At the front of a 30,000 rpm spindle, one part must hold the bearings in the barrel and blow dust away from the shaft.

Depths run into the barrel from its front face:
- Barrel: stainless 303, 40 mm outside. A counterbore of 37 mm, 3 mm deep, then an M28 × 1 thread to 7.4 mm.
- Bearings: the outer ring, 26 mm in diameter, begins at 9 mm and must be clamped on its face. The inner ring turns and must stay free.
- Shaft: 19.5 mm in diameter where it passes through, turning.
- Air: eight ducts on a 33.4 mm circle bring cooling air into the counterbore. It must leave forward, part of it all round the shaft as a curtain.
- Load: about 200 N forward when the spindle snaps against its stop.
- Outside no wider than the barrel, since it enters wheel windows.
- Removable for bearing changes. Aluminium dust. 600 a year.

Clamping comes first. The ring screws into the barrel and presses on the bearing with a nose of 25.5 mm, bored to 22 mm to clear the inner ring. Its flange stays 0.3 mm off the barrel, so the thread's force goes into the bearings.

A 36.9 mm spigot closes the counterbore but for 0.05 mm all round, and leaves 2.3 mm of its depth as an air chamber. Through that play, 5.8 mm² in all, about a fifth of the air slips out sideways behind the flange. That misses the brief, which wants it to leave forward. A bead of soft rubber sealant must fill the 0.3 mm gap between flange and barrel: it yields, so the thread's force still goes into the bearings, and it peels off at a bearing change. Four 2 mm holes let part of the air straight out. The rest crosses a groove and eight 1.8 mm feeds into the room round the shaft, and leaves through the 0.25 mm gap at the 20 mm bore. The feeds have 20 mm² against the gap's 15.5 mm², so the gap governs and the curtain leaves all round.

Two blind holes in the rim take a pin spanner, so nothing stands out beyond 40 mm.

Stainless 303 cuts cleanly and does not rust. The barrel is of the same steel, and such a pair can seize when it is screwed together dry. The thread therefore takes removable threadlocker, which wets it and then keeps the ring from working loose. Thread, spigot and bore are cut in one chucking. The thread has play, so it is the spigot that keeps the bore within 0.05 mm of centre: the gap stays between 0.20 and 0.30 mm, and the curtain is up to a fifth weaker on one side.

The part in FreeCAD (millimetres):

```python
"""Nose ring."""

import math
import FreeCAD as App
import Part
from FreeCAD import Vector

SEAM, EDGE, LEAD = 0.2, 0.3, 0.5
SLIP = 0.02
PILOT = 0.1  # play of a cover's spigot
FINE = 1  # pitch of the threaded rings
DRILL_POINT = 0.3  # its height, in diameters
BARREL_X = -65.5
BARREL_D = 40
NOSE_L = 4
NOSE_GAP = 0.3
NOSE_HOLE_D = 1.8
NOSE_THREAD, NOSE_BORE, NOSE_SPIGOT, NOSE_HOLE_L, OUTLET_D, OUTLET_ANGLES = 28, 20, 0.7, 3, 2, (60, 120, 240, 300)
PLENUM_D = 37
CURTAIN_FEEDS = 8
CURTAIN_GROOVE_W = 2
DUCT_PCD = 33.4
FRONT_BEARING = (10, 26, 8)
BEARING_X = -56.5
OUTER_ABUT_D = 22


def relief_d(thread, pitch=FINE):
    """Diameter of the run-out groove behind an outside thread."""
    return thread - 1.4 * pitch


BEARING_Z = BEARING_X - BARREL_X
NOSE_TIP_D = FRONT_BEARING[1] - 0.5
NOSE_RING = ([(BARREL_D - SLIP, -NOSE_L, LEAD), (BARREL_D - SLIP, -NOSE_GAP), (PLENUM_D - PILOT, -NOSE_GAP), (PLENUM_D - PILOT, NOSE_SPIGOT, EDGE),
              (NOSE_THREAD, NOSE_SPIGOT), (NOSE_THREAD, BEARING_Z - 1.5, LEAD), (NOSE_TIP_D, BEARING_Z - 1.5), (NOSE_TIP_D, BEARING_Z, SEAM)],
             [(NOSE_BORE, -NOSE_L, EDGE), (NOSE_BORE, 0), (OUTER_ABUT_D, 0), (OUTER_ABUT_D, BEARING_Z)])


def half_section(outside, inside):
    """The face that is revolved about z, from points (diameter, z), with the chamfers cut."""
    ring = [*outside, *reversed(inside)]
    points = []
    for i, (d, z, *size) in enumerate(ring):
        here = Vector(d / 2, 0, z)
        if size:
            for n in (ring[i - 1], ring[(i + 1) % len(ring)]):
                along = Vector(n[0] / 2, 0, n[1]) - here
                points.append(here + along * (size[0] / along.Length))
        else:
            points.append(here)
    return Part.Face(Part.makePolygon(points + points[:1]))


def band(inner_d, outer_d, z0, z1):
    """A plain ring or groove."""
    base = Vector(0, 0, z0)
    return Part.makeCylinder(outer_d / 2, z1 - z0, base).cut(Part.makeCylinder(inner_d / 2, z1 - z0, base))


def radial(angle, r, z):
    """A place on a round piece, and the direction inward from it."""
    a = math.radians(angle)
    return Vector(r * math.cos(a), r * math.sin(a), z), Vector(-math.cos(a), -math.sin(a), 0)


def spaced(count, start=0):
    """Angles spaced evenly all round."""
    return [start + 360 * i / count for i in range(count)]


def blind(place, d, depth):
    """A hole inward from a place."""
    point, inward = place
    return Part.makeCylinder(d / 2, depth, point, inward)


def drilled(place, d, depth):
    """A blind hole that ends in the drill's point."""
    point, inward = place
    tip = Part.makeCone(d / 2, 0, DRILL_POINT * d, point + inward * depth, inward)
    return blind(place, d, depth).fuse(tip)


OUTLETS = [radial(angle, DUCT_PCD / 2, -NOSE_L - 1)[0] for angle in OUTLET_ANGLES]
NOSE_HOLES = [radial(angle, BARREL_D / 2, -NOSE_L / 2) for angle in (0, 180)]
CURTAIN_HOLES = [radial(angle, NOSE_THREAD / 2, NOSE_SPIGOT + CURTAIN_GROOVE_W / 2) for angle in spaced(CURTAIN_FEEDS, 180 / CURTAIN_FEEDS)]
CURTAIN_HOLE_L = (NOSE_THREAD - OUTER_ABUT_D) / 2 + 1  # runs out into the bore

ring = half_section(*NOSE_RING).revolve(Vector(0, 0, 0), Vector(0, 0, 1), 360)
ring = ring.cut(band(relief_d(NOSE_THREAD), BARREL_D, NOSE_SPIGOT, NOSE_SPIGOT + CURTAIN_GROOVE_W))
for point in OUTLETS:
    ring = ring.cut(Part.makeCylinder(OUTLET_D / 2, NOSE_L + NOSE_SPIGOT + 2, point))
for place in NOSE_HOLES:  # blind, for a pin spanner
    ring = ring.cut(drilled(place, NOSE_HOLE_D, NOSE_HOLE_L))
for place in CURTAIN_HOLES:
    ring = ring.cut(blind(place, NOSE_HOLE_D, CURTAIN_HOLE_L))

result = ring.removeSplitter()
Part.show(result)
```
